- Carries three folding blades on a drone's rotor, in air and in water.
- Datum: the face that it stands on, z = 0. A 5 mm stud rises from there to 13.5 mm.
- Three screw heads, 3.8 mm across and 2 mm high, stand on that face at a 6.6 mm radius. They are the drive.
- Blade pivots lie on a 14.5 mm radius at 120°. The moulded roots are 9 mm across and 5.2 mm thick with a 4.6 mm bore; they swell a little when wet.
- A cover plate closes the roots from above with three M2.5 screws.
- The nut's sleeve, 7.6 mm across, comes down the middle to z = 7.5.
- Loads: 32 N of thrust and 1.5 N m peak. At 9,700 rpm each blade pulls outward with about 220 N.
- Annual need: 20.

The blades must swing freely and yet stay held at both ends of their pivots. The hub has three posts of 4.35 mm, 0.25 mm under the roots' bore, and 5.5 mm high for 5.2 mm roots. Even swollen roots keep some play.

A blade's 220 N presses on its post with 220 / (4.35 × 5.2) = 10 MPa. If one arm took it all, it would bend too, for the pull acts 3.75 mm above the arm's middle: beside the post it would see 220 / (8 × 2) + 6 × 220 × 3.75 / (8 × 2²) = 14 + 155, about 170 MPa. Both suit 6061-T6, which yields at 240 MPa, milled in two set-ups and anodised. The arm alone keeps a factor of 1.4, and more while the cover plate takes its share.

A 10 mm core as high as the posts carries the nut's clamping force, so the roots are never pinched. Its 7.8 mm bore stops at z = 7, leaving 0.5 mm under the nut's sleeve. Below that a 5.05 mm bore centres the hub on the stud.

Three notches in the foot, 4.2 mm wide and 2.4 mm deep, fit over the screw heads and take the torque.

The part in FreeCAD (millimetres):

```python
"""Propeller hub. Its foot, the brief's z = 0, lies at z = 53 here (HUB_FOOT_Z)."""

import math

import FreeCAD as App
import Part
from FreeCAD import Vector

LEAD_IN = 0.3
CUP_TOP_Z = 50
STUD_FLANGE_T = 3
STUD_D = 5
STUD_THREAD_Z = 60
STUD_SCREW_R = 6.6
HUB_FOOT_Z = CUP_TOP_Z + STUD_FLANGE_T
PIVOT_R = 14.5
BLADE_BORE = 4.6
BLADE_ROOT_T = 5.2
PIVOT_D, HUB_GAP = BLADE_BORE - 0.25, BLADE_ROOT_T + 0.3  # the moulded roots swing freely when wet and swollen
HUB_Z, HUB_T, HUB_FOOT_D, HUB_NECK_D, HUB_CORE_D, HUB_ARM_W, HUB_BLEND = 57, 2, 12.6, 11, 10, 8, 5
HUB_TOP_Z = HUB_Z + HUB_T + HUB_GAP
HUB_BORE_D = STUD_D + 0.05
DOG_D = 4.2
DOG_H = 2.4
NUT_D = 7.6
NUT_HOLE_D = NUT_D + 0.2
UP = Vector(0, 0, 1)


def polar(r, angle):
    return r * math.cos(math.radians(angle)), r * math.sin(math.radians(angle))


THIRDS = (0, 120, 240)
PIVOTS = [polar(PIVOT_R, a) for a in THIRDS]


def mouth(part, d, z):
    """The edge of a bore or spigot, by its diameter and height."""
    return [e for e in part.Edges if isinstance(e.Curve, Part.Circle) and abs(e.Curve.Radius - d / 2) < 0.001 and abs(e.Curve.Center.z - z) < 0.001]


def hub_outline():
    r = HUB_NECK_D / 2 + 1
    w = HUB_ARM_W / 2
    # centre of the blend between the round and the side of an arm
    blend_y = w + HUB_BLEND
    blend_x = math.sqrt((r + HUB_BLEND) ** 2 - blend_y ** 2)
    lean = math.degrees(math.atan2(blend_y, blend_x))
    start_x, start_y = polar(r, lean)
    dx, dy = polar(HUB_BLEND, (450 + lean) / 2)
    mid_x, mid_y = blend_x + dx, blend_y + dy

    arm = [
        Part.Arc(Vector(start_x, -start_y, 0), Vector(mid_x, -mid_y, 0), Vector(blend_x, -w, 0)),
        Part.LineSegment(Vector(blend_x, -w, 0), Vector(PIVOT_R, -w, 0)),
        Part.Arc(Vector(PIVOT_R, -w, 0), Vector(PIVOT_R + w, 0, 0), Vector(PIVOT_R, w, 0)),
        Part.LineSegment(Vector(PIVOT_R, w, 0), Vector(blend_x, w, 0)),
        Part.Arc(Vector(blend_x, w, 0), Vector(mid_x, mid_y, 0), Vector(start_x, start_y, 0)),
        Part.Arc(Vector(start_x, start_y, 0), Vector(*polar(r, 60), 0), Vector(*polar(r, 120 - lean), 0)),
    ]
    edges = [c.toShape().rotated(Vector(0, 0, 0), UP, a) for a in THIRDS for c in arm]
    return Part.Face(Part.Wire(edges))


hub = hub_outline().translated(Vector(0, 0, HUB_Z)).extrude(Vector(0, 0, HUB_T))
foot = Part.makeCylinder(HUB_FOOT_D / 2, HUB_Z - HUB_FOOT_Z, Vector(0, 0, HUB_FOOT_Z))
core = Part.makeCylinder(HUB_CORE_D / 2, HUB_GAP, Vector(0, 0, HUB_Z + HUB_T))
pivots = [Part.makeCylinder(PIVOT_D / 2, HUB_GAP, Vector(x, y, HUB_Z + HUB_T)) for x, y in PIVOTS]
hub = hub.multiFuse([foot, core] + pivots).removeSplitter()

# the stud's screw heads drive the hub as dogs
dog = Part.makeCylinder(DOG_D / 2, DOG_H, Vector(STUD_SCREW_R, 0, HUB_FOOT_Z))
for a in THIRDS:
    hub = hub.cut(dog.rotated(Vector(0, 0, 0), UP, a + 60))

through = HUB_TOP_Z - HUB_FOOT_Z + 2
hub = hub.cut(Part.makeCylinder(HUB_BORE_D / 2, through, Vector(0, 0, HUB_FOOT_Z - 1)))
hub = hub.cut(Part.makeCylinder(NUT_HOLE_D / 2, HUB_TOP_Z - STUD_THREAD_Z + 1, Vector(0, 0, STUD_THREAD_Z)))
for x, y in PIVOTS:
    hub = hub.cut(Part.makeCylinder(1.25, through, Vector(x, y, HUB_FOOT_Z - 1)))  # M2.5
hub = hub.removeSplitter()

hub = hub.makeChamfer(LEAD_IN, mouth(hub, HUB_BORE_D, HUB_FOOT_Z) + mouth(hub, NUT_HOLE_D, HUB_TOP_Z))

result = hub
Part.show(result)
```
